Holds 45 l of clean water inside a robot's dirty-water tank and gives up its room as it empties.

- Datum: machine's middle, on the platform under the tank. x to the left, y to the rear, z up, in mm.
- It goes in through the tank's mouth: radius 417, front edge y 86, left edge x 373.
- Inside, ribs leave a floor at z 28. A rear wall begins at y 348, and a wall on the right reaches x -211.
- Filling: a rigid tube of 50 outside diameter at (160, 130) hangs from a bridge whose underside is at z 383. A hose clip 9 wide goes round it, from z 370 to 379.
- Outlet: a strainer tail of 20.5 at (170, 305), passing a floor seal made for a 25 pipe. The strainer's shoulder is at z -26, and a hose clip 9 wide goes round the outlet from z -19 to -10.
- Dirty water and detergent outside. 150 a year.

The bag must fold thousands of times without leaking, so I want no seams at its corners. Rotomoulding soft PVC plastisol gives a closed skin with neck and spigot in one piece, and the mould is affordable at 150 a year.

Its plan stays 2 to 3 mm clear of the tank's mouth and inner walls: x from -208 to 371, y from 88 to 346, cut by a radius of 414. It stands on the ribs and is 340 mm high. Inside the 2 mm wall that leaves 0.136 m² × 0.336 m = 45.7 l. Upright corners are rounded with 30 mm and the edges of top and floor with 8 mm, since sharp folds crack first. The roots of neck and spigot have only 2 mm outside; cracks are to be looked for there first. The neck's can have no more, as its clip begins 2 mm above the bag. The spigot's must be changed to 8 mm: between the ribs it has 22 mm free down to the tank's floor.

The neck, 54 mm outside and 50 mm inside, slips over the filling tube and is clamped there. The spigot is 25 mm outside for the floor seal and 21 mm inside, with a 20.5 mm mouth for the strainer's tail, which backs the soft wall. Both ends are opened after moulding.

The model, in build123d:

```python
"""Membrane. z = 0 is the ground under the machine, 308 below the top of the platform."""

import functools
from build123d import *

UP = (Align.CENTER, Align.CENTER, Align.MIN)
DOWN = (Align.CENTER, Align.CENTER, Align.MAX)
PLATFORM_TOP, SEAM = 308, 693
TANK_WALL = 6
GROOVE_DEEP = 2
OUTLET_AT = (170, 305)
OUTLET_D = 25
RIB_DEEP = 22
BAG_X, BAG_Y, BAG_R, BAG_TOP, BAG_ROUND, BAG_WALL = (-208, 371), (88, 346), 414, 676, 8, 2  # holds 45 l
NECK_D, NECK_HOLE, NECK_TOP, SPIGOT_LOW, SPIGOT_HOLE = 54, 50, SEAM - GROOVE_DEEP, 282, 20.5
PORT_X = 160
PORT_Y = 130


def level(z):
    return Plane.XY.offset(z)


def oblong(x0, x1, y0, y1, radius=0):
    """A rectangle between limits, as a sketch."""
    with BuildSketch() as sketch:
        with Locations(((x0 + x1) / 2, (y0 + y1) / 2)):
            if radius:
                RectangleRounded(abs(x1 - x0), abs(y1 - y0), radius)
            else:
                Rectangle(abs(x1 - x0), abs(y1 - y0))
    return sketch.sketch


def sharp_edges(part, least=30):
    """The outside and the inside corners of a solid, as two lists of edges."""
    outside, inside = [], []
    faces = part.faces()
    for edge in part.edges():
        pair = [face for face in faces if any(edge.is_same(e) for e in face.edges())]
        if len(pair) == 2:
            a, b = (face.normal_at(edge @ 0.5) for face in pair)
            if a.get_angle(b) > least:
                (inside if part.is_inside(edge @ 0.5 + (a - b).normalized() * 0.5) else outside).append(edge)
    return outside, inside


@functools.cache
def membrane_form(inset):
    floor = PLATFORM_TOP + TANK_WALL + RIB_DEEP
    with BuildPart() as bag:
        with BuildSketch(level(floor + inset)) as base:
            Circle(BAG_R - inset)
            add(oblong(BAG_X[0] + inset, BAG_X[1] - inset, BAG_Y[0] + inset, BAG_Y[1] - inset), mode=Mode.INTERSECT)
            fillet(base.vertices(), 30 - inset)
        extrude(amount=BAG_TOP - floor - 2 * inset)
        with Locations((PORT_X, PORT_Y, NECK_TOP - inset)):
            Cylinder(NECK_D / 2 - inset, 60, align=DOWN)
        with Locations((*OUTLET_AT, SPIGOT_LOW + inset)):
            Cylinder(OUTLET_D / 2 - inset, 80, align=UP)
        outside = sharp_edges(bag.part)[0]
        fillet([e for e in outside if floor - 1 < e.center().Z < BAG_TOP + 1], BAG_ROUND - inset)
        fillet(sharp_edges(bag.part)[0], 4 - inset)
        fillet(sharp_edges(bag.part)[1], 2 + inset)
    return bag.part


with BuildPart() as bag:
    add(membrane_form(0))
    add(membrane_form(BAG_WALL), mode=Mode.SUBTRACT)
    with Locations((PORT_X, PORT_Y, NECK_TOP)):
        Cylinder(NECK_HOLE / 2, 10, mode=Mode.SUBTRACT)
    with Locations((*OUTLET_AT, SPIGOT_LOW)):
        Cylinder(SPIGOT_HOLE / 2, 20, mode=Mode.SUBTRACT)

result = bag.part
```
